This housing slides on a 22 mm shower rail and carries a hand-shower holder. Datum: the rail's axis, x across it.

Left: a hollow 34 mm knob, rim at x = -22.2 at its closest, free inside to -29.3, turns an M8 x 1.25 spindle on the x axis. It pushes a brake shoe, 10 wide and 26 high, with its back at -17.8 when locked; one turn of the spindle, 1.25 mm, releases it. Two prongs, 6 x 3.4, 10.8 above and below centre, reach 6.5 further back. The shoe enters through the rail's hole and must stay in without the knob.

Right: a 34 mm holder from x = 22.3, with a 9.8 mm pivot bore at 24.3 to 27.3, a friction washer (22 x 10.4) against x = 22, and three 53-degree dogs at radius 12.7 to 14.6, reaching in to x = 14. It swings 45 degrees. A 4.2 x 13 tapping screw holds it on, over a 12 x 1 washer at x = 27.3.

Loads: 400 N from the spindle, 30 N down at x = 50. Soapy water; chromed neighbours. 40,000 a year.

The housing is a 34 mm barrel, 44 mm long, in line with knob and holder. It is moulded in ABS and chromed. The mould's halves draw along the rail, so the 22.4 mm bore widens slightly from its middle to both ends; two slides form the barrel's ends.

ABS threads would wear under a daily clamp, so an M8 insert is moulded in. Its 9 mm body sits about 9.4 mm deep in the plastic and spreads 400 N over 266 mm², or 1.5 MPa.

Beside the rail a groove, open below, lets the shoe in. Its back leans in with the draft and leaves 1.3 mm behind the top of the locked shoe, enough for the 1.25 mm of release. Two windows of 6.4 x 3.8 mm guide its prongs, and the rail then shuts it in.

On the right a pivot, 9.5 mm at its tip, carries the holder and takes a screw. A ring seat, 21.6 mm outside, backs the friction washer. Three blocks of about 22 degrees stand between the dogs: 120 - 53 - 22 leaves the 45 degrees of swing. The 30 N load tips the housing with 1.5 N m, which the 34 mm long bore takes as about 44 N at each end.

The part in CadQuery (millimetres):

```python
"""Slider housing."""

from math import degrees, radians, tan
import cadquery as cq

DRAFT = 0.6
TUBE_D = 22
RAIL_HOLE = 22.4
SLIDER_D = 34
HOUSING_END = 22
SEAT_X = 50
SLIDER_BORE = 29.6
SHOE_WIDTH = 10
SHOE_HEIGHT = 26
SHOE = 4.5
PAD = 3
PAD_SQUEEZE = 0.7
PRONG_WIDTH = 6
PRONG_HEIGHT = 3.4
PRONG_Z = 10.8
INSERT_D = 9
INSERT = 10
PAD_BACK = TUBE_D / 2 - PAD_SQUEEZE + PAD
SHOE_BACK = PAD_BACK + SHOE
GROOVE_BACK = SHOE_BACK + 1.5
INSERT_END = GROOVE_BACK + INSERT
PIVOT_D = 9.5
PIVOT_END = 27.3
FRICTION_D = 22
DOG_R = 12.7
DOG_ARC = 55
DOG_ROOT = SEAT_X
HOLDER_RANGE = (-12, 33)

UP = cq.Plane.named("XY")
RIGHT = cq.Plane.named("YZ")
LEFT = cq.Plane(origin=(0, 0, 0), xDir=(0, -1, 0), normal=(-1, 0, 0))


def taper(length, draft=DRAFT):
    """What a drafted face leans in over a length."""
    return abs(length) * tan(radians(draft))


def peg(d, start, end, on, draft=DRAFT):
    """A round boss or hole that is d across at its start and narrows by the draft."""
    length = end - start
    return cq.Workplane(
        obj=cq.Solid.makeCone(
            d / 2,
            d / 2 - taper(length, draft),
            abs(length),
            on.origin + on.zDir * start,
            on.zDir * length,
        )
    )


def rib(width, height, start, end, on):
    """A drafted block, centred on the plane's normal."""
    return (
        cq.Workplane(on)
        .workplane(offset=start)
        .rect(width, height)
        .extrude(end - start, taper=DRAFT)
    )


def rail_bore():
    return peg(RAIL_HOLE, 0, SLIDER_D, UP, -DRAFT).union(
        peg(RAIL_HOLE, 0, -SLIDER_D, UP, -DRAFT)
    )


def shoe_groove():
    """Beside the rail, and open below"""
    return rib(
        GROOVE_BACK - 2.6,
        SHOE_WIDTH + 1.3,
        -SLIDER_D,
        SHOE_HEIGHT / 2 + 0.2,
        cq.Plane(origin=(-GROOVE_BACK / 2 - 1.6, 0, 0)),
    )


def dogs(arc, start, end):
    """Three drafted sectors inside the barrel's wall, which end the holder's swing"""
    lean = tan(radians(arc / 2))
    sector = (
        cq.Workplane(RIGHT)
        .workplane(offset=start)
        .polyline([(-5 * lean, 5), (5 * lean, 5), (20 * lean, 20), (-20 * lean, 20)])
        .close()
        .extrude(end - start, taper=DRAFT)
        .cut(peg(2 * DOG_R, start, end, RIGHT, -DRAFT))
    )
    return [sector.rotate((0, 0, 0), (1, 0, 0), angle) for angle in (0, 120, 240)]


arc = 120 - DOG_ARC - (HOLDER_RANGE[1] - HOLDER_RANGE[0]) + 2 * degrees(taper(DOG_ROOT - 1) / (SLIDER_BORE / 2))

rooms = (
    peg(SLIDER_BORE, HOUSING_END, 1, LEFT)
    .union(peg(SLIDER_BORE, HOUSING_END, 1, RIGHT))
    .cut(cq.Workplane("XY").circle((RAIL_HOLE + 3.2) / 2).extrude(SLIDER_D, both=True))
    .cut(rib(SHOE_WIDTH + 6, SLIDER_D, 1, HOUSING_END, LEFT))
    .cut(peg(FRICTION_D, 1, HOUSING_END, RIGHT))
    .union(peg(FRICTION_D - 5, HOUSING_END, TUBE_D / 2 + 2.5, RIGHT))
)
for dog in dogs(arc, 1, HOUSING_END):
    rooms = rooms.cut(dog)

# moulded over an M8 insert
insert = (
    cq.Workplane(LEFT)
    .workplane(offset=SHOE_BACK)
    .circle(INSERT_D / 2)
    .extrude(INSERT_END - SHOE_BACK)
)

# windows for the shoe's prongs
windows = (
    cq.Workplane("YZ", origin=(-HOUSING_END, 0, 0))
    .pushPoints([(0, -PRONG_Z), (0, PRONG_Z)])
    .rect(PRONG_WIDTH + 0.4, PRONG_HEIGHT + 0.4)
    .extrude(HOUSING_END - SHOE_BACK, taper=DRAFT)
)

housing = (
    cq.Workplane("YZ")
    .circle(SLIDER_D / 2)
    .extrude(HOUSING_END, both=True)
    .edges("%CIRCLE")
    .chamfer(0.3)
    .cut(rooms)
    .union(peg(PIVOT_D + 0.3, TUBE_D / 2 + 2, PIVOT_END, RIGHT))
    .cut(peg(3.4, PIVOT_END, TUBE_D / 2 + 2.5, RIGHT))
    .union(peg(INSERT_D + 6.4, HOUSING_END, INSERT_END - 0.5, LEFT))
    .cut(insert)
    .cut(rail_bore())
    .cut(shoe_groove())
    .cut(windows)
)

result = housing
```
